- Job: one of the two fixed uprights of a lift mast. It guides the rising inner frame and carries the cables from the mast's top.
- Datum: the post's foot and its fore-and-aft centreline.
- Inner frame's roller: 115.6 mm in diameter, 21 mm wide. It runs inside the post from 73 to 1,473 mm up, with about 0.4 mm of play, and presses forwards or backwards. A pad beside it takes side thrust on the post.
- Second roller: fixed to the post 2,028 mm up by an M16 screw from outside, which may not stand proud.
- Crossbars meet the rear face at about 110, 670 and 850 mm.
- Three M5 cable clips outside, 26 mm behind the centreline, at 978, 1,378 and 1,778 mm.
- Load with the frame fully raised: 11 kN at each roller, 6 kN·m in the post.
- 150 a year.

A roller that pushes both ways wants a channel, and rolled mast channel is sold for this. I saw it from S355, 140 mm deep with 56 mm flanges and 12 mm walls. Between the flanges are 140 − 24 = 116 mm, which gives the roller its 0.4 mm. The web behind is the track for the side pad.

Bending fore and aft, the section modulus is about 101,000 mm³, so 6 kN·m gives 59 MPa. That leaves plenty for shocks and for the flange's own bending under the roller.

The length is 2,088 mm, 60 mm past the upper roller's axis. Its screw hole is countersunk from outside. An M16 head needs about 10 mm of depth and the web has 12, so it lies flush. Three M5 threads go straight into the web for the clips, and the cables need no separate rail.

The part in FreeCAD (millimetres):

```python
"""Cable post."""

import FreeCAD as App
import Part
from FreeCAD import Vector

FLOOR = 60  # underside of the truck's base plate; the post's foot is level with its top, and the heights below count from the ground
BASE_T = 12
BASE_TOP = FLOOR + BASE_T
CLIP_WALL = 2.3
CLIP_ARM = 6
CLIP_D = 11
MAST_TOP = 2160
POST = (140, 56, 12)  # channel: depth, flange, wall
TOP_ROLLER_Z = 2100
CLIP_Z, CLIP_X = (1050, 1450, 1850), 40  # heights of the clips; the cables run 40 behind the centreline, which is toward -x
CLEAR = {3: 3.4, 4: 4.5, 5: 5.5, 6: 6.6, 8: 9, 10: 11, 12: 13.5, 16: 17.5, 20: 22}
SINK = 2.24  # ISO 10642 head over its thread
Y, Z = Vector(0, 1, 0), Vector(0, 0, 1)


def paired(half):
    """A whole outline from the half with u > 0."""
    return half + [(-u, v) for u, v in reversed(half)]


def clip_rise(d):
    return d / 2 + CLIP_WALL


def clip_reach(d):
    return clip_rise(d) + CLIP_ARM


def channel(depth, flange, wall):
    corners = paired([(depth / 2, 0), (depth / 2, flange), (depth / 2 - wall, flange), (depth / 2 - wall, wall)])
    points = [Vector(u, v, 0) for u, v in corners]
    return Part.Face(Part.makePolygon(points + points[:1]))


def make_post():
    post = channel(*POST).extrude(Z * (MAST_TOP - BASE_TOP))
    # the top roller's screw lies flush
    place = Vector(0, 0, TOP_ROLLER_Z - BASE_TOP)
    sink_radius = SINK * 16 / 2
    post = post.cut(Part.makeCylinder(CLEAR[16] / 2, POST[2], place, Y))
    return post.cut(Part.makeCone(sink_radius, 0, sink_radius, place, Y))  # 90 degree countersink


post = make_post()
for z in CLIP_Z:
    place = Vector(clip_reach(CLIP_D) - CLIP_X, 0, z - BASE_TOP)
    post = post.cut(Part.makeCylinder(5 / 2, POST[2], place, Y))

result = post
Part.show(result)
```
